This beam is the track for a carriage that floats round it on 0.01 mm of air. The carriage's pads need flat faces 100 mm apart front to back and 148 mm apart in height; the top pads sweep 414 mm each way from mid-length, 22.5 to 47.5 mm in front of mid-depth. The front pads run 47.5 to 72.5 mm above and below mid-height, the upper ones out to 369 mm from mid-length, the lower one to 310 mm. From mid-length and mid-height, end plates attach front and rear with M5 screws at ±397 and ±413 mm, at heights 0 and ±67.5 mm, and 6 mm dowels at ±403 mm, heights ±40 mm. A motor track takes 15 M4 screws along the front, 39.5 mm below mid-height, at 0, ±60, ±90, ±150, ±210, ±240, ±285 and ±330 mm. Cable supports take M4 at the rear, at ±381 mm, 16 and 29 mm below. The loaded carriage weighs 174 N and may bend the beam 0.005 mm between supports 838 mm apart. The beam itself is accelerated, so mass counts. Yearly need: 50.

A closed tube gives stiffness for little mass. Standard 6 x 4 x 1/2 inch 6061 tube leaves enough stock to machine the outside to 148 x 100 mm, while its 127 x 76.2 mm bore stays as supplied. It is sawn to 840 mm, which keeps the top pads on the beam with 6 mm to spare.

It weighs about 11.5 kg, against 33.6 kg for a solid bar. Bending at mid-span is 174 x 838³ / (48 x 69,000 x 14.0 million) = 0.002 mm.

The holes are made in a jig and plugged, as a hard coat 0.05 mm thick would narrow them by about as much and spoil the threads and the dowels' press fit. Then the beam is hard-anodised and ground to size in the coat, so the coating's thickness doesn't upset the air gap. The outer end-plate screws run into the top and bottom walls, where threads can be 13 mm deep. Shallow reliefs on the front and top lie outside the pads' paths. So do the spare M3 threads in the front. At ±352 and ±362 mm the highest are 36 mm above mid-height, as threads at 58 mm would lie 17 and 7 mm inside the upper front pads' reach and break the face they float on.

The model, in CadQuery:

```python
"""Bridge beam."""

import cadquery as cq

METRIC = {3: (0.5, 3.4, 6.5, 5.5, 2.5), 4: (0.7, 4.5, 8, 7, 3), 5: (0.8, 5.5, 9.5, 8.5, 4), 6: (1, 6.6, 11, 10, 5), 8: (1.25, 9, 15, 13, 6), 10: (1.5, 11, 18, 16, 8)}
DOWEL_TIGHT = 5.98
LEAD_IN = 0.4
TRACK_SPINE = 11
POLE_PITCH = 15
MODULES = {120: (-285, 285), 150: (-150, 0, 150)}  # length: centres along a track
X_TRACK_Z = -45
BEAM_L, BEAM_D, BEAM_H, BEAM_BORE, BEAM_TAP = 840, 100, 148, (76.2, 127), 13
BEAM_WALL = (BEAM_D - BEAM_BORE[0]) / 2
RELIEF_X, RELIEF_Z, RELIEF_DEPTH = 372, (-25, 26), 1
TOP_RELIEF_W, TOP_RELIEF_DEPTH = 38, 0.5
BEAM_SPARES = [(x, z) for x in (352, 362) for z in (-67, -46, 36)] + [(372, 36), (382, 36)]  # clear of the front pads' paths
END_X = 425
END_SCREWS = [(x, z) for x in (-28, -12) for z in (-67.5, 0, 67.5)]
END_DOWELS = [(-22, -40), (-22, 40)]
TRAY_ARM_X = 381
TRAY_ARM_SCREWS = (-29, -16)

# Both faces have z up and look out of the beam; x runs the other way on the back.
FRONT = cq.Workplane("XZ", origin=(0, -BEAM_D / 2, 0))
BACK = cq.Workplane(cq.Plane(origin=(0, BEAM_D / 2, 0), xDir=(-1, 0, 0), normal=(0, 1, 0)))


def tapped(body, face, points, m, depth):
    """Blind threads, with the tap drill's run-out and point."""
    pitch = METRIC[m][0]
    drill, drilled = m - pitch, depth + 2 * pitch
    cutter = (
        cq.Workplane("XZ")
        .polyline([(0, 0), (m / 2, 0), (m / 2, -depth), (drill / 2, -depth), (drill / 2, -drilled), (0, -drilled - 0.3 * drill)])
        .close()
        .revolve(360, (0, 0), (0, 1))
        .val()
    )
    return body.copyWorkplane(face).pushPoints(points).cutEach(lambda loc: cutter.moved(loc), True)


def module_screws(length):
    return [(k * (length / 2 - POLE_PITCH), TRACK_SPINE / 2) for k in (-1, 0, 1)]


def track_screws(level):
    return [(centre + u, level + z) for length, centres in MODULES.items() for centre in centres for u, z in module_screws(length)]


def beam_ends(points):
    return [(s * (END_X + x), z) for s in (-1, 1) for x, z in points]


beam = cq.Workplane("YZ").rect(BEAM_D, BEAM_H).rect(*BEAM_BORE).extrude(BEAM_L / 2, both=True)

front_relief = (
    cq.Workplane("XZ", origin=(0, -BEAM_D / 2, sum(RELIEF_Z) / 2))
    .rect(2 * RELIEF_X, RELIEF_Z[1] - RELIEF_Z[0])
    .extrude(-RELIEF_DEPTH)
    .edges("|Y")
    .fillet(12)
)
top_relief = cq.Workplane("XY", origin=(0, 0, BEAM_H / 2 - TOP_RELIEF_DEPTH)).box(
    BEAM_L, TOP_RELIEF_W, TOP_RELIEF_DEPTH, centered=(True, True, False)
)
beam = beam.cut(front_relief).cut(top_relief)

beam = tapped(beam, FRONT, [(s * x, z) for s in (-1, 1) for x, z in BEAM_SPARES], 3, 6)
beam = beam.copyWorkplane(FRONT).pushPoints(track_screws(X_TRACK_Z)).hole(4, BEAM_WALL)
beam = (
    beam.copyWorkplane(BACK)
    .pushPoints([(s * TRAY_ARM_X, z) for s in (-1, 1) for z in TRAY_ARM_SCREWS])
    .hole(4, BEAM_WALL)
)

for face in (FRONT, BACK):
    beam = beam.copyWorkplane(face).pushPoints(beam_ends([p for p in END_SCREWS if not p[1]])).hole(5, BEAM_WALL)
    beam = tapped(beam, face, beam_ends([p for p in END_SCREWS if p[1]]), 5, BEAM_TAP)
    beam = (
        beam.copyWorkplane(face)
        .pushPoints(beam_ends(END_DOWELS))
        .cskHole(DOWEL_TIGHT, DOWEL_TIGHT + 2 * LEAD_IN, 90, BEAM_WALL)
    )

result = beam
```
